This part closes the open input end of a greased strain wave reducer. A toothed belt runs just outside, so grease must stay in and belt dust out. Heights count outward from the face of the reducer's fixed ring.

- The fixed ring lies in a 20 mm bore, which continues outward past the cover.
- The flexing cup's rim, 13 mm across, is flush with the ring's face at height 0 and must not be touched.
- Two M1.6 screws hold the ring, opposite each other on a 16.8 mm circle. Their heads are 3 mm across and 1.6 mm high, and are already in place.
- A rotating shaft collar, 4 mm across with a flat 1.2 mm from its axis, passes through the middle.
- A pulley turns at height 2.2.
- Number needed: 200 a year.

The cover is a 1 mm disc, 19.9 mm across, that drops into the bore and is sealed to the fixed ring. It carries no load, so 6061 is enough, and it can be turned and notched on the end of a bar before parting off. Its top stays 1.2 mm below the pulley.

A relief 14 mm across and 0.2 mm deep keeps it off the moving rim. The 4.4 mm hole clears the round of the shaft's collar by 0.2 mm and its flat by 1.0 mm. That gap holds grease back but isn't a seal. A rubbing lip would cost torque on the fast side of the reducer.

The screw heads are taller than the disc, so two open notches 3.4 mm wide go round them. The notches reach in to a radius of 6.7 mm and cut slightly into the relief. The sealant must therefore fill a 0.2 mm slit behind each head.

CAD program (build123d, mm):

```python
"""Reducer cover. Sealed onto a base reducer's circular spline, it keeps the grease in and the belt's dust out"""

import math
from build123d import *

REDUCER_D = 20
SPLINE_PCD = 16.8
RIM_ROOM, RIM_GAP, REDUCER_COVER_T = (5.4, 7), 0.2, 1  # the underside is relieved by RIM_GAP from the hole out to the second radius, clear of the flexspline's rim
SHAFT_COLLAR_D = 4
PLAY = 0.05
SPLINE_SCREWS = [(s * SPLINE_PCD / 2 * math.sqrt(0.5),) * 2 for s in (1, -1)]
Z = Vector(0, 0, 1)


def disc(r, *centres):
    with BuildSketch() as sketch:
        with Locations(*(centres or [(0, 0)])):
            Circle(r)
    return sketch.sketch


def combined(plus, minus=(), within=None):
    with BuildSketch() as sketch:
        for shape in plus:
            add(shape)
        for shape in minus:
            add(shape, mode=Mode.SUBTRACT)
        if within:
            add(within, mode=Mode.INTERSECT)
    return sketch.sketch


def along_z(sketch, z0, z1, mode=Mode.ADD):
    return extrude(Plane.XY.offset(z0) * sketch, z1 - z0, Z, mode=mode)


def ring(inner, outer, *centres):
    return combined([disc(outer, *centres)], [disc(inner, *centres)])


def slot(r, start, end):
    return wrapped([(*start, r), (*end, r)])


def wrapped(wheels):
    """The area inside a belt that runs anticlockwise round these wheels (x, y, radius); one on its back has a negative radius."""
    normals = [math.atan2(y1 - y0, x1 - x0) - math.acos((r0 - r1) / math.hypot(x1 - x0, y1 - y0)) for (x0, y0, r0), (x1, y1, r1) in zip(wheels, wheels[1:] + wheels[:1])]
    with BuildSketch() as sketch:
        with BuildLine():
            arcs = []
            for k, (x, y, r) in enumerate(wheels):
                wrap = (normals[k] - normals[k - 1]) % math.copysign(math.tau, r)
                arcs.append(ThreePointArc(*((x + r * math.cos(a), y + r * math.sin(a)) for a in (normals[k - 1] + t * wrap for t in (0, 0.5, 1)))))
            for k, arc in enumerate(arcs):
                Line(arcs[k - 1] @ 1, arc @ 0)
        make_face()
    return sketch.sketch


CUT = Mode.SUBTRACT
CAP_BORE = SHAFT_COLLAR_D + 0.4

notches = [slot(1.7, (-u, v), (-2 * u, 2 * v)) for u, v in SPLINE_SCREWS]
with BuildPart() as cover:
    along_z(combined([ring(CAP_BORE / 2, REDUCER_D / 2 - PLAY)], notches), 0, REDUCER_COVER_T)
    along_z(disc(RIM_ROOM[1]), 0, RIM_GAP, CUT)

result = cover.part
```
